A stovetop espresso maker needs the bottom of its water chamber, the face that stands on the hob. Take the hob's surface as zero.

- It meets the chamber's upper shell at 16 mm height. The shell is 430 stainless, 0.9 mm thick, 107 mm outside diameter and vertical at its edge. The joint is welded and polished on the outside.
- A 12 mm suction tube comes down the middle and ends at 6 mm. Leave 3 to 6 mm under it, so that water flows in but little is left behind.
- Works on gas, ceramic and induction.
- Holds 3 bar without yielding, and must not rock when pressure pushes it down.
- Often left wet.
- 200,000 a year, from a pressed-steel works.

Induction calls for magnetic steel, and matching the shell keeps the weld simple, so this is 430. It is drawn in one stroke and trimmed.

Pressure sets the thickness. The flat part has a radius of 37.5 mm; as a clamped plate at 3 bar, 1.5 mm gives 0.75 x 0.3 x (37.5/1.5)² = 141 MPa, against a yield near 260 MPa. The shell's 0.9 mm would give 391 MPa.

The middle is raised by 0.8 mm and slopes down to a standing ring about 75 mm across. I estimate that it sinks 0.3 mm at 3 bar, still to be tested, which leaves it clear of the hob. The inside lies at 2.3 mm, so the tube has 3.7 mm below it.

A 16 mm corner radius draws easily and ends vertical exactly at the seam, flush with the shell outside.

The part in OpenSCAD (millimetres):

```openscad
// Boiler base.

$fn = 96;

BULGE_R = 53.5;
BULGE_FILLET = 16;
// the base is hollow underneath, and stands on its ring under pressure too
SOLE_T = 1.5;
SOLE_RISE = 0.8;
SOLE_R = 14;
STAND_R = 33;
SOLE_BEND = 60;
GIRTH_Z = BULGE_FILLET;  // base and upper shell are trimmed and butt welded at the widest line, and the seam is polished flush

SLOPE = atan2(SOLE_RISE, STAND_R - SOLE_R);
BEND = SOLE_BEND * tan(SLOPE / 2);  // from a corner of the sole to the ends of its bend

function arc(centre, r, from, to, steps) = [
    for (i = [0 : steps])
        let (a = from + (to - from) * i / steps)
            centre + r * [cos(a), sin(a)]
];

// The line of the full bowl from the axis up to the girth, t inside the outer face of the sheet.
function bowl(t) = concat(
    [[0, SOLE_RISE + t]],
    arc([SOLE_R - BEND, SOLE_RISE - SOLE_BEND], SOLE_BEND + t, 90, 90 - SLOPE, 8),
    arc([STAND_R + BEND, SOLE_BEND], SOLE_BEND - t, 270 - SLOPE, 270, 8),
    arc([BULGE_R - BULGE_FILLET, GIRTH_Z], BULGE_FILLET - t, 270, 360, $fn / 4)
);

function reverse(points) = [for (i = [len(points) - 1 : -1 : 0]) points[i]];

module base() {
    rotate_extrude($fn = 240)
        polygon(concat(bowl(0), reverse(bowl(SOLE_T))));
}

base();
```
